- Joins a leg to its landing skid. Two per aircraft, so 120 a year, and no mould tools.
- Datum: where the axes of leg and skid cross, at 90 degrees.
- Leg: 25 x 0.8 mm aluminium tube ending 12 mm from the datum. A 5.2 mm hole crosses it 28 mm from the datum, parallel to the skid.
- Skid: 16 mm aluminium tube passing straight through. A 5.2 mm hole crosses its middle, square to both tubes.
- The leg leans 16 degrees from upright. In a hard landing the skid pushes up with about 400 N.
- The joint is permanent. It must not work loose through vibration, wet grass or being lifted by the skids.

Two thin-walled sleeves at right angles would be awkward to mill and are easy to sinter, so the tee is PA12. On landing the leg presses on the bottom of its socket with 400 x cos 16° = 385 N. Over the tube's 61 mm² of end face that is about 6 MPa, well within what nylon stands.

Both bores are 0.4 mm larger than their tubes, which leaves an even film for epoxy. The leg goes 32 mm deep, and the skid is held over 48 mm. Two 2.5 mm holes let the glue be injected round the skid once it is in place. The walls are 2.8 mm.

A cross bolt through each tube backs up the glue. Its hole is 5.4 mm, wide enough for a 5 mm metal spacer, so tightening the bolt crushes neither nylon nor tube. Small round bosses give the washers flat seats, 33 mm apart at the leg and 28 mm at the skid.

The model, in CadQuery:

```python
"""Tee. The skid lies along Z, and the strut comes from -X."""

import cadquery as cq

TUBE_D = 25
STRUT_SEAT = 12
SKID_D = 16
TEE_L, TEE_BAR, TEE_WALL, TEE_PLAY, TEE_BOLT = 44, 48, 3, 0.4, 28
SLEEVE_D = 5
TEE_FLATS = (33, 28)
GLUE_HOLE, GLUE_PITCH = 2.5, 36  # epoxy is injected round the skid
LEAD_IN = 0.8


def grid(x, y):
    """The corners of a pattern x by y; two points if one of them is 0."""
    return sorted({(i * x / 2, j * y / 2) for i in (-1, 1) for j in (-1, 1)})


r, bar = TUBE_D / 2 + TEE_WALL, SKID_D / 2 + TEE_WALL
p = (
    cq.Workplane("XY")
    .polyline([(0, 0), (0, bar - 1), (-STRUT_SEAT, r), (2 - TEE_L, r), (-TEE_L, r - 1), (-TEE_L, 0)])
    .close()
    .revolve(360, (0, 0, 0), (1, 0, 0))
)
p = p.union(cq.Workplane("XY").cylinder(TEE_BAR, bar).faces("|Z").edges().chamfer(1))
p = p.union(cq.Workplane("XY", origin=(-TEE_BOLT, 0, 0)).cylinder(TEE_FLATS[0], 5.5))
p = p.union(cq.Workplane("XZ").cylinder(TEE_FLATS[1], 5.5))

bore = (TUBE_D + TEE_PLAY) / 2
p = p.cut(
    cq.Workplane("XY")
    .polyline([(-STRUT_SEAT, 0), (-STRUT_SEAT, bore), (LEAD_IN - TEE_L, bore), (-TEE_L, bore + LEAD_IN), (-TEE_L, 0)])
    .close()
    .revolve(360, (0, 0, 0), (1, 0, 0))
)
for end in (">Z", "<Z"):
    p = (
        p.faces(end)
        .workplane(origin=(0, 0, 0))
        .cskHole(SKID_D + TEE_PLAY, SKID_D + 2 * LEAD_IN, 90, TEE_BAR / 2)
    )
p = p.cut(cq.Workplane("XY", origin=(-TEE_BOLT, 0, 0)).cylinder(TEE_BAR, (SLEEVE_D + TEE_PLAY) / 2))
p = p.cut(cq.Workplane("XZ").cylinder(TEE_BAR, (SLEEVE_D + TEE_PLAY) / 2))
p = p.cut(cq.Workplane("XZ").pushPoints(grid(0, GLUE_PITCH)).circle(GLUE_HOLE / 2).extrude(TEE_BAR))

result = p
```
